Design the bracket that carries the inner bearing of a robot's flipper sleeve together with the flipper's gearmotor. Zero is the sleeve's axis at the inner face of the hull side; depth runs into the hull.

The hull side offers M6 threads at (92, 0) and (-71, ±52), and slip holes for 5 mm dowels at (-83, ±43), 11 mm deep. The bearing is 75 x 95 x 10 and lies from depth 22 to 32. A gear of 155 mm diameter turns on the axis, and its screw heads reach depth 21.

The gearmotor stands at (-97.5, 0) with its face at depth 28. It has a 50 mm pilot 5 mm long, an 80 mm body, and six M5 threads on a 68 mm circle. A moving cable begins at depth 38.

The teeth push with up to 5.2 kN. The hull is dry inside. Build rate: 240 a year.

The gears need their 97.5 mm centres held under 5.2 kN, so one piece carries both bearing and gearmotor. I mill it from a 6061 block in two set-ups and anodise it.

The plate is 12 mm thick, from depth 22 to 34, which clears both the gear's screw heads and the cable. It holds the 10 mm bearing and leaves a 2 mm lip behind it. On the other side a 6 mm recess lets the gearmotor in and leaves a 6 mm wall for its pilot and screws.

Three legs, 22 mm long, reach the hull side outside the gear. The two near the pinion are ovals that take a screw and a dowel each, so the dowels sit close to the tooth force. The M6 heads are sunk 8 mm into the back. The dowels are pressed into the bracket and slip into the hull side, so it comes off again. The outline follows the two bores, with 6.5 mm of wall round the bearing.

The model, in FreeCAD:

```python
"""Gear bracket. z runs outward from the hull's middle; the hull side's inner face is at z = 104, so depth is 104 - z."""

import FreeCAD as App
import Part
from FreeCAD import Vector
from math import acos, atan2, cos, degrees, hypot, radians, sin

SIDE_IN = 104
MODULE = 2.5
GEAR_TEETH = 60
PINION_TEETH = 18
PINION_X = -MODULE * (GEAR_TEETH + PINION_TEETH) / 2
SLEEVE_BEARING = (75, 95, 10)
BRACKET_Z = (70, 82)
ACTUATOR_Z = 76
ACTUATOR_D = 80
ACTUATOR_PILOT = 50
ACTUATOR_CIRCLE = 68
BRACKET_LEGS = [(92, 0), (-71, 52), (-71, -52)]
BRACKET_DOWELS = [(-83, 43), (-83, -43)]
CLEAR = {3: 3.4, 4: 4.5, 5: 5.5, 6: 6.6, 8: 9}
SINK = {3: 6, 4: 8, 5: 10, 6: 11, 8: 15}
LEAD_IN = 0.5
PRESS = 0.02
PIN_FIT = 0.03
MIDDLE = ((0, 0),)


def polar(r, angle, at=(0, 0)):
    return at[0] + r * cos(radians(angle)), at[1] + r * sin(radians(angle))


def circle_of(d, count, start=0, at=(0, 0)):
    return [polar(d / 2, start + 360 * k / count, at) for k in range(count)]


def tangents(circles):
    """The outward direction of each straight of a band laid anticlockwise round circles (x, y, r); a negative r lies outside it."""
    return [degrees(atan2(b[1] - a[1], b[0] - a[0]) - acos((a[2] - b[2]) / hypot(b[0] - a[0], b[1] - a[1]))) for a, b in zip(circles, [*circles[1:], circles[0]])]


def wrap(circles):
    """The face inside such a band."""
    edges = []
    ways = tangents(circles)
    for k, (x, y, r) in enumerate(circles):
        sweep = (ways[k] - ways[k - 1]) % 360 - 360 * (r < 0)
        after = circles[(k + 1) % len(circles)]
        start, middle, end = (Vector(*polar(r, ways[k - 1] + sweep * t, (x, y)), 0) for t in (0, 0.5, 1))
        edges.append(Part.Arc(start, middle, end).toShape())
        edges.append(Part.LineSegment(end, Vector(*polar(after[2], ways[k], after), 0)).toShape())
    return Part.Face(Part.Wire(edges))


def pad(face, z0, z1):
    """Extrudes a face from z0 to z1."""
    return face.translated(Vector(0, 0, z0)).extrude(Vector(0, 0, z1 - z0))


def boss(d, z0, z1, at):
    return Part.makeCylinder(d / 2, z1 - z0, Vector(at[0], at[1], z0))


def holes(d, z0, z1, at=MIDDLE):
    return [boss(d, z0, z1, point) for point in at]


def sunk(d, top, seat, bottom, at):
    """Counterbored clearance holes."""
    return holes(SINK[d], top, seat, at) + holes(CLEAR[d], seat, bottom, at)


def seat(d, mouth, floor, at=(0, 0)):
    """A bore with a lead-in at its mouth."""
    way = 1 if floor > mouth else -1
    lead = mouth + LEAD_IN * way
    axis = Vector(0, 0, way)
    cone = Part.makeCone(d / 2 + LEAD_IN, d / 2, LEAD_IN, Vector(at[0], at[1], mouth), axis)
    bore = Part.makeCylinder(d / 2, abs(floor - lead), Vector(at[0], at[1], lead), axis)
    return cone.fuse(bore)


(back, front), tail, waist, dowel, pinion = BRACKET_Z, BRACKET_LEGS[0], BRACKET_LEGS[1], BRACKET_DOWELS[0], (PINION_X, 0)

plate = pad(wrap([(*tail, 9), (0, 0, 54), (*waist, 9), (PINION_X, 0, 44), (waist[0], -waist[1], 9), (0, 0, 54)]), back, front)
legs = [boss(16, front, SIDE_IN, tail)]
for side in (-1, 1):
    legs.append(pad(wrap([(waist[0], side * waist[1], 7.5), (dowel[0], side * dowel[1], 5.5)]), front, SIDE_IN))
body = plate.fuse(legs).removeSplitter()

cuts = [seat(SLEEVE_BEARING[1] - PRESS, front, front - SLEEVE_BEARING[2])]
cuts += holes(SLEEVE_BEARING[1] - 8, back, front)
cuts += holes(ACTUATOR_D + 1, back, ACTUATOR_Z, [pinion])
cuts.append(seat(ACTUATOR_PILOT, ACTUATOR_Z, front, pinion))
cuts += holes(CLEAR[5], back, front, circle_of(ACTUATOR_CIRCLE, 6, 30, pinion))
cuts += sunk(6, back, back + 8, SIDE_IN, BRACKET_LEGS)
cuts += holes(5 - PIN_FIT, SIDE_IN - 11, SIDE_IN, BRACKET_DOWELS)

result = body.cut(cuts).removeSplitter()
Part.show(result)
```
